The main tube of each wing ends open at the tip. Close it, so that rain and insects stay out and no sharp edge is left for the people who push the aeroplane into its shed.

The tube is aluminium, 76.2 mm outside with a 1.7 mm wall, and its end is square. Take that end as the datum. An M8 screw crosses the bore 22 mm inside, so the space is free to 18 mm. The wing's cloth stops 27 mm short of the end and doesn't reach your part. Nothing limits you outward but good sense.

Air at 130 km/h pushes on it with about 4 N. It lives outdoors between -5 and +45 C. We fit 200 a year and never expect to take them off.

Four newtons is nothing, so this is a thin shell with a good fit. At 200 a year an injection mould would hardly pay, and I print it in PA12 powder.

A spigot 6 mm deep enters the tube, well short of the screw at 18 mm. It is 72 mm across in a 72.8 mm bore, which leaves 0.4 mm all round for a thick, gap-filling glue. A closer spigot of 72.6 mm would be too tight: a PA12 print of this size varies by about 0.3 mm either way, so the largest would come out at 72.9 mm, 0.1 mm bigger than the bore, and wouldn't go in. At 72 mm the largest come out at 72.3 mm and still have 0.5 mm to spare. Outside, the cap is 78 mm across, so it stands 0.9 mm proud of the tube and hides its cut edge.

The end is domed, 22 mm high with a 19 mm radius at the rim, so there is no corner to catch a hand. Walls are 2 mm throughout. The inside is open toward the tube, which saves material and lets the loose powder out after printing.

CAD program (CadQuery, mm):

```python
"""Front spar cap."""

import cadquery as cq

CAP_BOND = 0.4  # of glue all round the spigot, whose width varies by 0.3 either way in print
SPARS = (("tube", 50.8, 1.5), ("tube", 76.2, 1.7))


def spar_cap(k, across, high):
    bore = SPARS[k][1] / 2 - SPARS[k][2] - CAP_BOND
    flat = across / 2 - (high - 3)  # radius of the flat top, inside the rounded rim
    return (
        cq.Workplane("XZ")
        .moveTo(bore - 2, -6)
        .lineTo(bore, -6)
        .lineTo(bore, 0)
        .lineTo(across / 2, 0)
        .lineTo(across / 2, 3)
        .tangentArcPoint((flat, high), relative=False)
        .lineTo(0, high)
        .lineTo(0, high - 2)
        .lineTo(flat, high - 2)
        .tangentArcPoint((across / 2 - 2, 3), relative=False)
        .lineTo(across / 2 - 2, 2)
        .lineTo(bore - 2, 2)
        .close()
        .revolve(360, (0, 0), (0, 1))
    )


result = spar_cap(1, 78, 22)
```
